In a 12 kV incomer cubicle, this earthed partition keeps the busbar space apart from the conductors that come from the line, which may be live while the busbars are dead. With y measured back from the row's front line and z up from the floor, it runs between side sheets 1,122 mm apart, from a resin contact block, 740 mm wide with its back at y = 638, to the roof at z = 2,100. On both sides of the block, the back of the steel contact wall is at y = 622. Bare copper stands at y = 945 in front of the partition and at y = 1,171 behind it, and needs 120 mm of air to earth for its impulse level of 75 kV; below it, the bare bolted ends of the line conductors reach up to z = 595 and current transformers up to z = 672.5, and above it the lowest busbar connection starts at z = 830. The yearly need is 80.

The partition needs a floor under the busbars and a wall behind them. One sheet with a single fold does both, and has no seam at the corner where an arc could pass.

I use 2 mm galvanised steel, laser-cut and folded, 1,122 mm wide to meet both side sheets, where it is welded. The zinc serves as its finish.

The level part lies at z = 708, about 34 mm above the transformers and 121 mm under the copper. At z = 712 it would have only 117 mm above it, 3 mm short of the air needed. The bolted ends of the line conductors are 112 mm under it, which is 8 mm short, and no height suits both sides: the two gaps together are 233 mm, and 240 mm are needed. So I ask the line conductors' designer for an insulating cap on each of these ends, which laps the resin round its contact and is rated by its maker for 75 kV at 112 mm from earth. The level part starts at y = 639, 1 mm behind the resin block, so it doesn't press on it. On each side of the block, though, this leaves a slot to the contact wall, 17 mm wide and 191 mm long, which lets a finger or an arc's hot gas through. The partition is slid in sideways past the block, so it can't reach round it to the wall. I ask the contact wall's designer to weld a strip of the same sheet, 189 by 33 mm, to the wall on each side, with its top at z = 706. The partition then slides in 1 mm above the strips and laps them by 16 mm. The upright part stands at y = 1,076. That leaves 130 mm to the copper in front and 94 mm to the line conductors behind. The second gap is 26 mm too small, and moving the upright part can't mend it: the two gaps together are 224 mm, and 240 mm are needed. So I ask the line conductors' designer for a heat-shrink sleeve on each from z = 600 to z = 2,250, 3 mm thick and rated by its maker for 75 kV at 94 mm from earth, and the designer of their support for seats 66.5 mm wide and 3 mm deeper to take it. The line mustn't be made live before the caps and sleeves are on. The upright part ends at z = 2,100, under the roof.

The model, in FreeCAD, shows the partition alone; the caps, the strips, the sleeves and the seats belong to its neighbours:

```python
"""Wide bus barrier."""

from math import sqrt

import FreeCAD as App
import Part
from FreeCAD import Vector

WIDE_BAY = 1125
HEIGHT = 2100
SIDE_T = 3
SHEET = 2
CONTACT_WALL_Y, BARRIER_Y, BARRIER_Z = 620, 1076, 708
BLOCK_T = 16


def inner(bay):
    """Half the clear width between a cubicle's side sheets."""
    return bay / 2 - SIDE_T / 2


def partition(line, half, t=SHEET):
    """Sheet folded along x to this line in (y, z)."""
    (y0, z0), (y1, _), (_, z1) = line
    # The bend has the inside radius t
    cy, cz = y1 - 1.5 * t, z0 + 1.5 * t

    def point(y, z):
        return Vector(-half, y, z)

    def bend(r):
        """Points at the start, middle and end of the bend at radius r."""
        d = r / sqrt(2)
        return [point(cy, cz - r), point(cy + d, cz - d), point(cy + r, cz)]

    outside, inside = bend(2 * t), bend(t)
    start_out, start_in = point(y0, z0 - t / 2), point(y0, z0 + t / 2)
    end_out, end_in = point(y1 + t / 2, z1), point(y1 - t / 2, z1)
    edges = [
        Part.LineSegment(start_out, outside[0]).toShape(),
        Part.Arc(*outside).toShape(),
        Part.LineSegment(outside[2], end_out).toShape(),
        Part.LineSegment(end_out, end_in).toShape(),
        Part.LineSegment(end_in, inside[2]).toShape(),
        Part.Arc(*reversed(inside)).toShape(),
        Part.LineSegment(inside[0], start_in).toShape(),
        Part.LineSegment(start_in, start_out).toShape(),
    ]
    return Part.Face(Part.Wire(edges)).extrude(Vector(2 * half, 0, 0))


bay = WIDE_BAY

result = partition([(CONTACT_WALL_Y + SHEET + BLOCK_T + 1, BARRIER_Z), (BARRIER_Y, BARRIER_Z), (BARRIER_Y, HEIGHT)], inner(bay))
Part.show(result)
```
